Please design the propeller that turns anticlockwise, seen from above, for a 2.5 inch quadcopter. Two go on each craft, so 6,000 a year plus spares, in see-through red.

Datum: the motor's flat top, z up along its axis. The shaft is 1.5 mm and stands 4.8 mm up. Two M2 threads, 2.2 mm deep, lie 2.5 mm either side of the axis; M2 x 7 screws are in stock. The flat seat is 9 mm across. A guard ring surrounds the blades at a radius of 34.3 mm, and its spokes slope down inward, from 3 mm below the seat at the ring to 9 mm below it at a radius of 10 mm.

The motor runs at 3,800 rpm per volt on 11.1 V and gives 15 mN m steadily, 25 at peak, at 2.5 mN m per ampere. Each rotor must lift at least 1.3 N at full throttle. Blades will hit chairs and walls.

Full thrust from 63.5 mm asks for blade area, so I use three blades with a 4 inch (101.6 mm) pitch. I estimate 1.6 N at 32,000 rpm and 7 A. That is 17.5 mN m: under the motor's peak but over its steady rating, so full throttle is for bursts. The thrust needs a test.

Dyed nylon 6 bends on a hit and fills thin edges. The blades thin from 1.7 mm at the root to 0.7 at the tip, with a 0.45 mm trailing edge. Outside 0.55 of the radius the twist follows the pitch. Further in it stops at 43°, and toward the hub it falls to 20°, so the root lies in line with the blade's centre of mass and is bent less by its own pull. A 0.4 mm blend joins it to the hub.

The hub is 9 mm across, like the seat, and 5 mm high, which leaves 2 mm of each screw in the motor. A 1.48 mm bore pushes onto the shaft and centres the propeller.

CAD program (build123d, mm):

```python
"""Propeller CCW."""

import math
from build123d import *

M2_CLEAR = 2.2
PROP_D, PROP_PITCH, BLADES = 63.5, 101.6, 3
PROP_HUB_D, PROP_HUB_H, PROP_HUB_DRAFT = 9, 5, 1
PROP_BORE, PROP_LEAD_IN = 1.48, 0.3  # a push fit on the shaft centres it
PROP_SCREW_PITCH = 5  # T-mount: two M2 screws, 5 apart
BLADE_ROOT_R, BLADE_CAMBER = 0.4, 0.04  # root blend, camber as a part of the chord
BLADE_TAIL = 0.45  # a trailing edge that fills
BLADE_STEEPEST = 43  # the twist follows the pitch down to 0.55 of the radius
BLADE_ROOT_ANGLE, BLADE_ROOT_TWIST = 20, 4  # at the hub, and more for each mm outward: the root lies flat and low, in line with the blade's centre of mass
BLADE_ROWS = [  # radius, trailing y, leading y, leading z, thickness
    (3.7, -2, 1.9, 2.2, 1.8), (7.5, -2.3, 2.3, 3.2, 1.5), (11, -3.7, 3.2, 4.5, 1.2), (15, -4.6, 3.8, 4.7, 1.1),
    (20, -4.6, 3.8, 4.5, 1), (26, -3.8, 3.4, 4, 0.9), (29.5, -3.2, 2.6, 3.5, 0.8), (32, -2.8, 0.9, 2.6, 0.7)]
UP = (Align.CENTER, Align.CENTER, Align.MIN)


def outline(corners):
    """The face within a closed run of corners (x, y, radius)."""
    spots, runs = [Vector(x, y) for x, y, _ in corners], []
    for k, (spot, corner) in enumerate(zip(spots, corners)):
        back, on = (spots[k - 1] - spot).normalized(), (spots[(k + 1) % len(spots)] - spot).normalized()
        half, r = math.radians(back.get_angle(on)) / 2, corner[2]
        if r:
            reach = r / math.tan(half)
            runs.append((spot + back * reach, spot + (back + on).normalized() * (r / math.sin(half) - r), spot + on * reach))
        elif half < math.pi / 2 - 1e-6:
            runs.append((spot,))
    edges = []
    for run, following in zip(runs, runs[1:] + runs[:1]):
        if len(run) == 3:
            edges.append(Edge.make_three_point_arc(*run))
        if (following[0] - run[-1]).length > 1e-6:
            edges.append(Edge.make_line(run[-1], following[0]))
    face = Face(Wire(edges))
    return face if face.normal_at().Z > 0 else -face


def turned(profile):
    """The half section (radius, z) of a round piece, in the XZ plane."""
    return Plane.XZ * outline([(*p, 0)[:3] for p in profile])


PROP_SCREWS = [(0, PROP_SCREW_PITCH / 2), (0, -PROP_SCREW_PITCH / 2)]


def blade_line(row, spin, lift):
    """Control points of a blade's aerofoil from trailing to leading edge: lift 1 its back, -1 its face, 0 its camber line."""
    r, y0, y1, z1, thick = row
    steepest = min(BLADE_STEEPEST, BLADE_ROOT_ANGLE + BLADE_ROOT_TWIST * (r - BLADE_ROWS[0][0]))
    angle = min(math.atan(PROP_PITCH / (2 * math.pi * r)), math.radians(steepest))
    width, upright = y1 - y0, 1 / math.cos(angle)
    camber = BLADE_CAMBER * width * upright
    shape = [(0, 0, BLADE_TAIL / 2), (0.3, 1.1, 0.42 * thick), (0.65, 1.9, 0.65 * thick), (1, 0, 0.5 * thick), (1, 0, 0)]  # along the chord, camber, half thickness
    return [Vector(r, spin * (y0 + t * width), z1 - (1 - t) * width * math.tan(angle) + (bow * camber + lift * half) * upright) for t, bow, half in shape]


spin = 1

sections = []
for row in BLADE_ROWS:
    back, face = blade_line(row, spin, 1), blade_line(row, spin, -1)
    sections.append(Face(Wire([Edge.make_bezier(*back), Edge.make_bezier(*face[::-1]), Edge.make_line(face[0], back[0])])))
bore, hub = PROP_BORE / 2, PROP_HUB_D / 2
with BuildPart() as prop:
    for k in range(BLADES):
        loft([section.rotate(Axis.Z, 360 / BLADES * k) for section in sections])
    Cylinder(PROP_D / 2, 4 * PROP_HUB_H, rotation=(0, 0, 60), mode=Mode.INTERSECT)
    Cone(hub, hub - PROP_HUB_H * math.tan(math.radians(PROP_HUB_DRAFT)), PROP_HUB_H, rotation=(0, 0, 60), align=UP)
    fillet(prop.faces().filter_by(GeomType.CONE).edges().filter_by(GeomType.BSPLINE), BLADE_ROOT_R)
    revolve(turned([(0, 0), (bore + PROP_LEAD_IN / 2, 0), (bore, PROP_LEAD_IN), (bore, PROP_HUB_H), (0, PROP_HUB_H)]), Axis.Z, mode=Mode.SUBTRACT)
    with Locations(*[(x, y, PROP_HUB_H) for x, y in PROP_SCREWS]):
        Hole(M2_CLEAR / 2)

result = prop.part
```
